We need the sliding outer part of a quick-release nozzle holder, worked with two fingers. Heights run up from the holder's mouth. Inside is a brass core, 8.9 mm across up to 15 mm and 10.5 mm from there to 22 mm. Three 2 mm balls sit in radial holes at 2.7 mm, their centres 3.7 mm from the axis when locked. Your part presses them inward, and when lifted must let each move out by 0.55 mm.

A compression spring, 10.4 mm outside, bears under the core's 15 mm step and gives 4 N when 9 mm long; it pushes your part down. An M3 set screw at 17.5 mm sticks out at the rear to 6.5 mm from the axis and should limit the lift. A fixed plate lies at 22 mm, with screw heads below it from 9.4 mm off the axis. No grease. 300 a year.

It slides dry on brass and is moved by hand, so I turn it from acetal rod.

A 30 degree cone inside the lower end rests on the balls. The spring's 4 N becomes about 2.3 N inward on each ball, friction aside. Lifting the sleeve 1.25 mm opens the cone by 0.72 mm, but the 10.6 mm bore below the cone stops each ball after 0.60 mm. That is still 0.05 mm more than the 0.55 mm that the balls need.

Above the cone a 9.0 mm bore guides on the 8.9 mm core. At 6 mm it steps out to 10.6 mm, which makes the spring's seat 9 mm below the core's step and clears both spring and collar. With 12.5 mm outside, the thinnest wall is 0.95 mm.

A 4.5 mm window at the rear surrounds the set screw and stops the lift at 1.25 mm. The sleeve is 20.5 mm long, so fully lifted it stays 0.25 mm under the fixed plate.

CAD program (CadQuery, mm):

```python
"""Holder sleeve. Its spring wedges the balls inward. A tip's lead-in, or a finger, lifts it; the set screw in its rear window limits the lift."""

import math
import cadquery as cq

LEAD_IN = 0.3
HOLDER_D = 12.5
HOLDER_SCREW_Z = 17.5
HOLDER_BARREL = 8.9
HOLDER_COLLAR = 10.5
LATCH_BALL = 2
LATCH_Z = 2.7
LATCH_R = 3.7
SLEEVE_L, SLEEVE_PLAY, SLEEVE_CONE, SLEEVE_SEAT, SLEEVE_WINDOW, SLEEVE_LIFT = 20.5, 0.1, 30, 6, 4.5, 1.25


def turned(*outline):
    """A solid of revolution about z through (radius, z) corners."""
    return cq.Workplane("XZ").polyline(outline).close().revolve(360, (0, 0, 0), (0, 1, 0))


SLEEVE_BORE, SLEEVE_RECESS = HOLDER_BARREL + SLEEVE_PLAY, HOLDER_COLLAR + SLEEVE_PLAY
SLEEVE_WINDOW_Z = HOLDER_SCREW_Z - 3 / 2 - SLEEVE_LIFT + SLEEVE_WINDOW / 2


def on_sleeve_cone(d):
    """The height at which the cone that rests on the balls has this diameter."""
    slant = math.radians(SLEEVE_CONE)
    return LATCH_Z + (LATCH_BALL / 2 - (d / 2 - LATCH_R) * math.cos(slant)) / math.sin(slant)


bore, recess, outside = SLEEVE_BORE / 2, SLEEVE_RECESS / 2, HOLDER_D / 2
shell = turned((recess, 0), (outside, 0), (outside, SLEEVE_L), (recess, SLEEVE_L), (recess, SLEEVE_SEAT), (bore, SLEEVE_SEAT),
               (bore, on_sleeve_cone(SLEEVE_BORE)), (recess, on_sleeve_cone(SLEEVE_RECESS)))
shell = shell.edges(cq.selectors.RadiusNthSelector(-1) + cq.selectors.StringSyntaxSelector(">Z")).chamfer(LEAD_IN)
window = cq.Workplane("XZ").center(0, SLEEVE_WINDOW_Z).circle(SLEEVE_WINDOW / 2).extrude(-HOLDER_D)

result = shell.cut(window)
```
